Each of three joints in a robot arm needs a cover over its electronics. On one of them the cover faces straight up. The joint's housing is a tube, 122 outside and 113 inside, and its end face is the datum. Inside stand three threaded M3 posts, evenly spaced on a 38 mm radius, whose ends lie 10.9 mm below that face. Wires and plugs reach up to the same depth.

A foam tape, 3 wide and 1 thick, lies on the end face and seals properly when squeezed to 0.7. The cover keeps out splashed drinks and takes knocks from hands and elbows. Guests see it and may touch it, so no sharp edges and no screw heads standing out. Service staff take it off with one hex key. We need 180 a year.

At 180 a year a mould is hard to justify, and the cap has deep bosses behind a thin face, so I print it in PA12 powder and paint it.

The face is 3 mm thick, and the cap stands 6 mm proud of the housing with a 5 mm rounded rim. A lip of 111 diameter enters the 113 bore by 4 mm. It guides the cap in with 1 mm to spare all round, and its tip is chamfered to find the bore. The screws, in 3.4 mm holes, then centre the cap to 0.2 mm.

Three 11 mm bosses reach down to 10.9 mm and land on the posts. They, not the installer's wrist, set the gap under the rim at 0.7. But a powder print is only good to about 0.3 mm, which is all the squeeze the foam has, and the posts add their own error. So each cap is tried on its joint before the tape goes on, and where a feeler gauge finds more than 0.7, the bosses are filed down by the excess. The cap then belongs to that joint, and the three on an arm look alike, so the joint's number is written inside it. Each boss is bored 6.5 wide from outside until 3 mm is left under the screw head. The heads vanish, and short M3 × 8 screws do.

A spill stands in the bores, and would seep past bare heads to the electronics. So each screw has a nylon washer, 6 × 3.2 × 0.5, under its head; 4.5 mm of thread still enters the post. The printed seat is too rough to seal dry, so the washer is greased on both faces at every fitting. Staff dab the bores dry before they undo the screws, or what stands there runs in.

The model, in FreeCAD:

```python
"""Large cap. The housing ends at z = 0, and the cap's face is below."""

import math
import FreeCAD as App
import Part
from FreeCAD import Vector

LARGE = dict(d=122, wall=4.5, carrier_z=-79.5, post_r=38, posts=(60, 180, 300))
CAP_GAP = 0.7
POST, PLATE_T, BOARD_T = 10, 2, 1.6  # posts, encoder plate and drive board behind the motor
ARM_REAR = -124
CAP_T = 6
CAP_POSTS = {"Shoulder": 20, "Upper arm": 10, "Wrist": 8}
CLEAR = {2: 2.4, 3: 3.4, 4: 4.5, 5: 5.5, 6: 6.6, 8: 9}


def outline(points):
    """A face through (x, z) corners; a third number rounds that corner, which must be square."""
    corners = [Vector(p[0], 0, p[1]) for p in points]
    bends = []
    for i, p in enumerate(points):
        corner = corners[i]
        if len(p) > 2 and p[2]:
            before = (corners[i - 1] - corner).normalize() * p[2]
            after = (corners[(i + 1) % len(corners)] - corner).normalize() * p[2]
            middle = corner + (before + after) * (1 - math.sqrt(0.5))
            bends.append((corner + before, middle, corner + after))
        else:
            bends.append((corner,))
    edges = []
    for i, bend in enumerate(bends):
        edges.append(Part.LineSegment(bends[i - 1][-1], bend[0]).toShape())
        if len(bend) > 1:
            edges.append(Part.Arc(*bend).toShape())
    return Part.Face(Part.Wire(edges))


def ring_of(radius, angles, z=0):
    """Places round the z axis."""
    return [Vector(radius * math.cos(math.radians(a)), radius * math.sin(math.radians(a)), z) for a in angles]


def counterbore(size, d, sunk, depth, place):
    """The cutter of a screw hole that goes up from its place."""
    return Part.makeCylinder(d / 2, sunk, place).fuse(Part.makeCylinder(CLEAR[size] / 2, depth, place))


def board_z(m):
    """The drive board's front face."""
    return m["carrier_z"] - 2 * POST - PLATE_T


def post_end(m, kind):
    return board_z(m) - BOARD_T - CAP_POSTS[kind]


CAP_SEAT = 3  # under the head of a cap's screw, which a greased nylon washer, 6 x 3.2 x 0.5, seals

m, top = LARGE, post_end(LARGE, "Upper arm") - ARM_REAR
lip = m["d"] / 2 - m["wall"] - 1
profile = outline([(0, -CAP_T), (m["d"] / 2, -CAP_T, CAP_T - 1), (m["d"] / 2, -CAP_GAP), (lip, -CAP_GAP), (lip, 3), (lip - 0.8, 4),
                   (lip - 2.5, 4), (lip - 2.5, 3 - CAP_T, 2), (0, 3 - CAP_T)])
cap = profile.revolve(Vector(0, 0, 0), Vector(0, 0, 1), 360)
cap = cap.multiFuse([Part.makeCylinder(5.5, top + CAP_T - 1, p) for p in ring_of(m["post_r"], m["posts"], 1 - CAP_T)])
cap = cap.removeSplitter()
for p in ring_of(m["post_r"], m["posts"], -CAP_T):
    cap = cap.cut(counterbore(3, 6.5, top + CAP_T - CAP_SEAT, 30, p))

result = cap.removeSplitter()
Part.show(result)
```
